- Holds a forearm stump in a prosthetic arm and passes its loads to two elbow hinges. 200 a year, each for a different stump.
- Datum: lower hinge axis, middle plane; x toward the hand.
- Stump, width and reach behind / before the axis: x 12, 77 mm, 15.2 / 35.8; x 64, 66 mm, 14.5 / 30.8; x 90, 55 mm, 12.8 / 23. It ends at x 131.
- In front the biceps tendon needs freedom to x 36. At the back the point of the elbow is covered, to x -9.5.
- Hinge plates: inner faces 42.9 mm either side of the middle, reaching to x 8.25.
- Hinge bars, 16 × 3 mm, with a round end: inner face 47 mm out at x 11.5, then 12 degrees inward to x 68. Each has 5.3 mm holes 22 and 46 mm past its bend.
- An outer shell is glued over the socket with a 0.15 mm gap: outside 108 mm wide at the elbow, 90 at x 66. It is cut back round the hinges to about x 13, and has channels that fit over the bars. Its edge follows the brim.
- Each bar brings 21.5 N m and 110 N. Bare skin, sweat.

No two are alike, so any mould or form would serve once. I sinter it in PA12 from the stump's measurements, mouth up.

The inside follows the stump. The wall is 2.4 mm at the back and about 3 mm in front. At the sides it is thicker, because the bars lie in it: each has a flat-bottomed bed with 0.15 mm for glue, and about 2.8 mm of wall remains under the bar's end. The bed is shallow: its back side is about 1 mm deep at most and runs out at both ends, its front side is up to 3 mm deep. The outer shell's channel holds the rest of the bar's edges. The bar's end is round, so only 48 mm of its edges bear. Over these, with bed and channel together 3 mm high, a bar's 21.5 N m gives 6 × 21,500 / (3 × 48²), or about 19 MPa, which PA12 carries. So the arm takes no load until the shell is glued on. Two 5 mm pegs enter each bar's holes, set its place while the glue cures, and back up the bond against pull.

Beside the hinge plates the sides are cut flat at 42.3 mm, 0.6 mm clear of the plates, with 3.8 mm of wall left.

The brim dips to x 36 in front and rises to x -9.5 behind. All round, it rolls away from the skin at 2.5 mm radius, so no edge digs in. The full roll of 135 degrees takes 4.3 mm of wall. The socket's own wall carries it through about 88 degrees at the back, 97 in front and 120 beside the hinge plates; the outer shell's edge carries it on, except at the hinges, where the shell is cut back.

The model, in build123d:

```python
"""Inner socket."""

import math
from functools import cache
from build123d import *

UP = (Align.CENTER, Align.CENTER, Align.MIN)
CUT = Mode.SUBTRACT
BAR_W = 16
BAR_T = 3
BAR_Z = 47
BAR_BEND_R = 6
LOWER_LENGTH, LOWER_BEND_AT, LOWER_BEND = 68, 11.5, 12  # length from the pivot; the run past the bend is buried
PEGS = (22, 46)
PEG_D = 5
INNER_LINK_T = 4  # as high as a nut
SOCKET_ROWS = [
    (-18, -17.6, 39, 49.5, -2, 2.2, 2), (12, -17.6, 38.8, 49, -2, 2.2, 2), (38, -17.4, 37.5, 45.5, -1.5, 2.2, 2),
    (64, -16.9, 33.5, 40, 0, 2.2, 2), (90, -15.2, 25.5, 31, 1, 2.1, 2), (116, -11.5, 17, 21, 2, 2, 2), (134, -4, 8, 9, 2, 2, 2)]
STUMP_ROWS = [  # one wearer's
    (-18, -15.2, 36, 38.5, -2, 2.2, 2), (12, -15.2, 35.8, 38.5, -2, 2.2, 2), (38, -15, 34.7, 36.5, -1.5, 2.2, 2),
    (64, -14.5, 30.8, 33, 0, 2.2, 2), (90, -12.8, 23, 27.5, 1, 2.1, 2), (116, -9, 14.5, 18.3, 2, 2, 2), (131, -2.5, 6.5, 7.5, 2, 2, 2)]
BOND_GAP = 0.15
OVAL_POINTS = 32
ROUND_STUMP = range(3, 3 + OVAL_POINTS)  # the brim's lines close beside the seam of the socket's outside, not on it
BRIM = [36, 32, 23, 13, 5, -0.5, -3.5, -5, -6, -6.5, -7, -7.5, -8, -8.5, -9, -9.3, -9.5]
BRIM_R, BRIM_ROLL = 2.5, 135  # away from the skin; the roll runs on over the outer shell's edge
RELIEF_X, RELIEF_Z = 13.5, BAR_Z - INNER_LINK_T - 0.7
WEB_T = 1


def polar(radius, degrees):
    return Vector(radius, 0, 0).rotate(Axis.Z, degrees)


def oval_point(k, x, back, front, half, mid, n_back, n_front, inset=0):
    """Point k of a section across X, counted from its side: two half superellipses that meet at their widest line."""
    y, z, _ = polar(1, 90 + k * 360 / OVAL_POINTS)
    n, reach = (n_front, front - mid) if y > 0 else (n_back, mid - back)
    size = (abs(y) ** n + abs(z) ** n) ** (1 / n)
    return Vector(x, mid + (reach - inset) * y / size, (half - inset) * z / size)


def loop(points):
    return Wire([Edge.make_spline(points, periodic=True, parameters=list(range(len(points) + 1)))])


def skin(rows, inset=0):
    return Solid.make_loft([loop([oval_point(k, *row, inset) for k in range(OVAL_POINTS)]) for row in rows])


def allowance(angle, radius, thick, k=0.5):
    return math.radians(abs(angle)) * (radius + k * thick)


def through_bend(row, share, thick):
    """How a strip's frame moves through a share of one bend."""
    _, skew, angle, radius = row
    line = polar(1, 90 - skew)
    centre = Pos(0, 0, thick + radius if angle > 0 else -radius)
    slide = Pos(line * share * allowance(angle, radius, thick) * math.tan(math.radians(skew)))
    return centre * Location((0, 0, 0), line, -angle * share) * centre.inverse() * slide


def flat_section(width, thick=WEB_T):
    return [(-width / 2, 0), (width / 2, 0), (width / 2, thick), (-width / 2, thick)]


LOWER_RUN = LOWER_LENGTH - LOWER_BEND_AT


def bar_bend(x, z, angle, turned_by=0):
    """The bend of a bar whose underside, sloping by turned_by, reaches x, z; and the plane of the shank beyond it."""
    start = Pos(x, 0, z) * Rot(0, -turned_by, 0)
    centre = start * Pos(0, 0, BAR_T + BAR_BEND_R if angle > 0 else -BAR_BEND_R)
    section = start * Face(Wire.make_polygon([(0, y, h) for y, h in flat_section(BAR_W, BAR_T)]))
    beyond = start * through_bend((0, 0, angle, BAR_BEND_R), 1, BAR_T)
    return Solid.revolve(section, abs(angle), Axis(centre.position, (0, -angle, 0))), beyond


LOWER_SHANK = bar_bend(LOWER_BEND_AT, 0, -LOWER_BEND)[1]
SHANKS = [Pos(0, 0, BAR_Z) * LOWER_SHANK, Rot(180, 0, 0) * Pos(0, 0, BAR_Z) * LOWER_SHANK]


def stump_row(x):
    a, b = next(pair for pair in zip(STUMP_ROWS, STUMP_ROWS[1:]) if x <= pair[1][0] + 1e-6)
    return [u + (v - u) * (x - a[0]) / (b[0] - a[0]) for u, v in zip(a, b)]


def brim_x(k):
    from_front = (k + OVAL_POINTS // 4) % OVAL_POINTS
    return BRIM[min(from_front, OVAL_POINTS - from_front)]


def brim_loop(depth, out, share=0):
    """A line round the socket, so deep inside the brim and so far out from the stump; share moves it on toward the stump's end."""
    points = []
    for k in ROUND_STUMP:
        step = oval_point(k + 1, *STUMP_ROWS[0]) - oval_point(k - 1, *STUMP_ROWS[0])
        stretch = math.hypot(1, (brim_x(k + 1) - brim_x(k - 1)) / step.length)
        x = brim_x(k) + depth * stretch
        points.append(oval_point(k, *stump_row(x + share * (STUMP_ROWS[-1][0] - x)), -out))
    return loop(points)


@cache
def stump_room():
    """The room of the stump, which rolls out over the brim, and all that lies behind it."""
    cavity = [brim_loop(BRIM_R, 0, share) for share in (1, 0.94, 0.86, 0.74, 0.6, 0.45, 0.3, 0.15, 0)]
    turns = [polar(BRIM_R, BRIM_ROLL * k / 6) for k in range(7)]
    roll = [brim_loop(BRIM_R - turn.Y, BRIM_R - turn.X) for turn in turns]
    outside = brim_loop(2.5 * BRIM_R, 9 * BRIM_R)
    behind = loop([oval_point(k, 2 * STUMP_ROWS[0][0], *STUMP_ROWS[0][1:], -10 * BRIM_R) for k in ROUND_STUMP])
    walls = [Shell.make_loft(loops) for loops in (cavity, roll, [roll[-1], outside], [outside, behind])]
    return Solid(Shell([Face(cavity[0]), *[face for wall in walls for face in wall.faces()], Face(behind)])).fix()


with BuildPart() as socket:
    add(skin(SOCKET_ROWS))
    add(stump_room(), mode=CUT)
    # beds for the lower bars, and room for the links
    with Locations([shank * Pos(-2, 0, -BOND_GAP) for shank in SHANKS]):
        Box(LOWER_RUN + 3, BAR_W + 2 * BOND_GAP, 10, align=(Align.MIN, Align.CENTER, Align.MIN), mode=CUT)
    with Locations([Rot(a, 0, 0) * Pos(RELIEF_X - 2, 0, RELIEF_Z) for a in (0, 180)]):
        Box(30, 80, 10, align=(Align.MAX, Align.CENTER, Align.MIN), mode=CUT)
    with Locations([shank * Pos(x, 0, -1) for shank in SHANKS for x in PEGS]):
        Cylinder(PEG_D / 2, BAR_T + 0.8, align=UP)

result = socket.part
```
